You are designing the upright spindle of a small turntable, 5 a year. Heights count from the top face of the upper bearing.

Two 608 bearings (8 mm bore) lie at 0 to −7 and −40 to −47, with a loose sleeve between their inner rings. A 12 mm washer under an M4 screw must clamp the rings from below.

At +19.5 a gear wheel sits on the spindle, 6 mm thick with a 12 mm bore. A platter lies on the wheel, with a 12 mm socket 5 mm deep. Both must run true. Three M4 screws come down through them at 13 mm radius and end 5 mm below the wheel.

On its way up the spindle passes a 16 mm hole (+1.6 to +4) and a 40 mm hole (+9 to +18).

An off-centre object tilts it with 1.07 N m. The gears push sideways with 33 N at +22.5. Peak torque is 1.4 N m.

Free-cutting steel turns cleanly, and the bearing seats are ground last to 8 mm, +0 to +0.007, so the rings sit without play. The journal is eased to 7.9 mm between the seats, so the upper bearing slides freely from one seat to the other.

It ends at −46.7, 0.3 mm short of the lower ring, so the washer clamps the ring and not the shaft. An undercut 0.2 mm deep lets the upper ring reach the shoulder.

That undercut is the weakest place, 7.6 mm across. The gear's 33 N x 23.8 mm and the object's 1.07 N m add up to 1.86 N m at worst, or 43 MPa. That is low for steel.

Above the shoulder a 12 mm neck clears the small hole by 2 mm. The flange is 36 mm wide and 6 mm thick, and holds 5 mm of each M4 screw. An 11.95 mm pilot rises 10 mm and centres both wheel and platter.

The part in CadQuery (millimetres):

```python
"""Spindle. The journal's two seats are ground to 8 mm, +0 to +0.007, for the 608 bearings."""

import math
import cadquery as cq

PITCH = {3: 0.5, 4: 0.7, 5: 0.8, 6: 1.0}
LEAD_IN = 0.5
BOX_HIGH = 102
PANEL = 9
LID_Z = BOX_HIGH - PANEL
SPACER_HIGH = 5
DRIVE_SCREW = 4
DRIVE_THICK = 6
DRIVE_Z = LID_Z - SPACER_HIGH - DRIVE_THICK
BEARING_BORE = 8
BEARING_WIDE = 7
BEARING_SPAN = 40
HOUSING_FLOOR = 3
HOUSING_SPIGOT = 2
HOUSING_HIGH = HOUSING_FLOOR + BEARING_SPAN + BEARING_WIDE
HOUSING_Z = DRIVE_Z + HOUSING_SPIGOT - HOUSING_HIGH
SHOULDER_Z = HOUSING_Z + HOUSING_HIGH
SEAT_LONG, WAIST_D = 9, 7.9  # the journal is eased between its two seats
JOURNAL_LONG = BEARING_SPAN + BEARING_WIDE - 0.3  # short of the lower ring's face, so that the end washer clamps
SPINDLE_D, SPINDLE_FLANGE_D, SPINDLE_FLANGE, PILOT_D, PILOT_HIGH, PILOT_PLAY = 12, 36, 6, 12, 10, 0.05
UNDERCUT_WIDE, UNDERCUT_DEEP = 1.3, 0.2  # lets the bearing's ring reach the shoulder
END_TAP_DEEP = 10
END_DRILL_DEEP = 14
CENTRE_D = 4.6
WHEEL_Z = BOX_HIGH + 1.5
PLATTER_SCREW_R = 13
SPINDLE_FLANGE_TOP = WHEEL_Z - SHOULDER_Z


def spindle_outline():
    """Heights count from the shoulder that stands on the upper bearing."""
    journal, neck, flange, pilot, c = BEARING_BORE / 2, SPINDLE_D / 2, SPINDLE_FLANGE_D / 2, (PILOT_D - PILOT_PLAY) / 2, LEAD_IN
    low, high, top = SPINDLE_FLANGE_TOP - SPINDLE_FLANGE, SPINDLE_FLANGE_TOP, SPINDLE_FLANGE_TOP + PILOT_HIGH
    root, waist = journal - UNDERCUT_DEEP, WAIST_D / 2
    return [(0, -JOURNAL_LONG), (journal - c, -JOURNAL_LONG), (journal, c - JOURNAL_LONG),
            (journal, SEAT_LONG - JOURNAL_LONG), (waist, SEAT_LONG - JOURNAL_LONG), (waist, -SEAT_LONG), (journal, -SEAT_LONG),
            (journal, -UNDERCUT_WIDE), (root, -UNDERCUT_WIDE), (root, 0), (neck, 0), (neck, low), (flange - c, low), (flange, low + c),
            (flange, high - c), (flange - c, high), (pilot, high), (pilot, top - c), (pilot - c, top), (0, top)]


journal_end = cq.Workplane("XY", origin=(0, 0, -JOURNAL_LONG))
centre = cq.Solid.makeCone(CENTRE_D / 2, 0, CENTRE_D / 2 / math.tan(math.radians(30)), pnt=cq.Vector(0, 0, -JOURNAL_LONG))

spindle = (
    cq.Workplane("XZ")
    .polyline(spindle_outline())
    .close()
    .revolve(360, (0, 0, 0), (0, 1, 0))
    .copyWorkplane(cq.Workplane("XY", origin=(0, 0, SPINDLE_FLANGE_TOP)))
    .polarArray(PLATTER_SCREW_R, 0, 360, 3)
    .hole(DRIVE_SCREW)
    .copyWorkplane(journal_end)
    .circle(DRIVE_SCREW / 2)
    .cutBlind(END_TAP_DEEP)
    .copyWorkplane(journal_end)
    .circle((DRIVE_SCREW - PITCH[DRIVE_SCREW]) / 2)
    .cutBlind(END_DRILL_DEEP)
    .cut(cq.Workplane(obj=centre))  # takes the tailstock's centre
)

result = spindle
```
